- Sheet for the core of an eight-pole servo rotor, 153 mm long in six equal packs.
- Each pack carries eight magnets: flat underneath, 15.4 mm wide, 25 long, 4 thick in the middle, lying on a 51 mm outside diameter. They are glued on and need placing sideways.
- Each pack must sit 2.5° further round than the last, to smooth the torque, yet the shaft has one straight key.
- Shaft: 28 mm, with a key 4 mm wide standing 1.5 mm proud.
- One die has to serve all six packs.
- Torque: 34.4 N m peak over the whole core. Speed 3000 rpm. The field in the core hardly changes as it turns.
- Runs at about 115 °C.
- 5,000 rotors a year.

Since the field in the core is nearly steady, eddy currents matter little, and cheap DC01 strip does. At 1.5 mm thick, 17 sheets make a 25.5 mm pack and 102 make a rotor, a third of what 0.5 mm sheet would need.

The magnets' undersides are flat, so the outline is an octagon, 43 mm across flats: 51 / 2 − 4 = 21.5 mm from the axis. Nibs 1.2 mm high at the corners leave 0.15 mm on each side of a magnet and place it without a jig.

The bore has six notches, one for each pack's angle. Putting another notch on the key turns the pack by its 2.5°, so one die serves all. The notches are also spread round the bore by whole poles, so that the empty ones help to balance the key.

The bore is 27.94 mm, a 0.06 mm press fit on the shaft. Eight 3 mm holes lie on a 35.5 mm circle.

The part in FreeCAD (millimetres):

```python
"""Rotor lamination."""

import FreeCAD as App
import Part
from FreeCAD import Vector
from math import cos, radians, sin, tan

POLES, ROWS, SKEW = 8, 6, 2.5
ROW_POLES = (0, 3, 7, 2, 6, 1)  # each row's pack is turned by so many poles as well, so that the empty notches balance the key
ROTOR_SHEET = 1.5
CORE_FLATS, CORE_SEAT_D, CORE_GRIP = 43, 28, 0.06
CORE_KEY = 4
CORE_KEYWAY_DEPTH = 2.5
CORE_KEY_PLAY = 0.1
NIB_H, CORE_HOLE_D, CORE_HOLE_CIRCLE = 1.2, 3, 35.5
MAGNET_W = 15.4
ROW_TURNS = [180 / POLES + 360 / POLES * poles + (row - (ROWS - 1) / 2) * SKEW for row, poles in enumerate(ROW_POLES)]


def polar(r, angle):
    return r * cos(radians(angle)), r * sin(radians(angle))


def turned(x, y, angle):
    c, s = polar(1, angle)
    return x * c - y * s, x * s + y * c


def both_sides(half):
    return [*half, *((-x, *rest) for x, *rest in reversed(half))]


def swung(corners, angle):
    return [(*turned(x, y, angle), r) for x, y, r in corners]


CORE_HOLES = [polar(CORE_HOLE_CIRCLE / 2, 360 / POLES * k) for k in range(POLES)]


def rounded(corners, z=0):
    """A face at height z through corners (x, y, radius)."""
    bends = []
    for k, (x, y, r) in enumerate(corners):
        here = Vector(x, y, z)
        back, ahead = ((Vector(*corners[j % len(corners)][:2], z) - here).normalize() for j in (k - 1, k + 1))
        half = back.getAngle(ahead) / 2
        bends.append((here + back * (r / tan(half)), here + (back + ahead).normalize() * (r / sin(half) - r), here + ahead * (r / tan(half)), r))
    edges = []
    for (start, middle, end, r), following in zip(bends, bends[1:] + bends[:1]):
        if r:
            edges.append(Part.Arc(start, middle, end).toShape())
        edges.append(Part.LineSegment(end, following[0]).toShape())
    return Part.Face(Part.Wire(edges))


def core_outline():
    """An octagon with a nib at each corner to place the magnets."""
    flat, edge = CORE_FLATS / 2, MAGNET_W / 2 + 0.15
    pole = [(flat + NIB_H, -edge, 0.5), (flat, -edge, 0.15), (flat, edge, 0.15), (flat + NIB_H, edge, 0.5)]
    return [(*turned(x, y, 360 / POLES * k), r) for k in range(POLES) for x, y, r in pole]


def core_notches():
    """The punches for the six notches, which reach into the bore; in each row another one lies on the key."""
    top = CORE_SEAT_D / 2 - CORE_KEYWAY_DEPTH + CORE_KEY + 2 * CORE_KEY_PLAY
    half = (CORE_KEY + CORE_KEY_PLAY) / 2
    return [swung(both_sides([(half, top - CORE_KEY, 0), (half, top, 0.4)]), -turn) for turn in ROW_TURNS]


lamination = rounded(core_outline()).extrude(Vector(0, 0, ROTOR_SHEET))
lamination = lamination.cut(Part.makeCylinder((CORE_SEAT_D - CORE_GRIP) / 2, ROTOR_SHEET))
lamination = lamination.cut([rounded(notch).extrude(Vector(0, 0, ROTOR_SHEET)) for notch in core_notches()])
lamination = lamination.cut([Part.makeCylinder(CORE_HOLE_D / 2, ROTOR_SHEET, Vector(x, y, 0)) for x, y in CORE_HOLES])

result = lamination.removeSplitter()
Part.show(result)
```
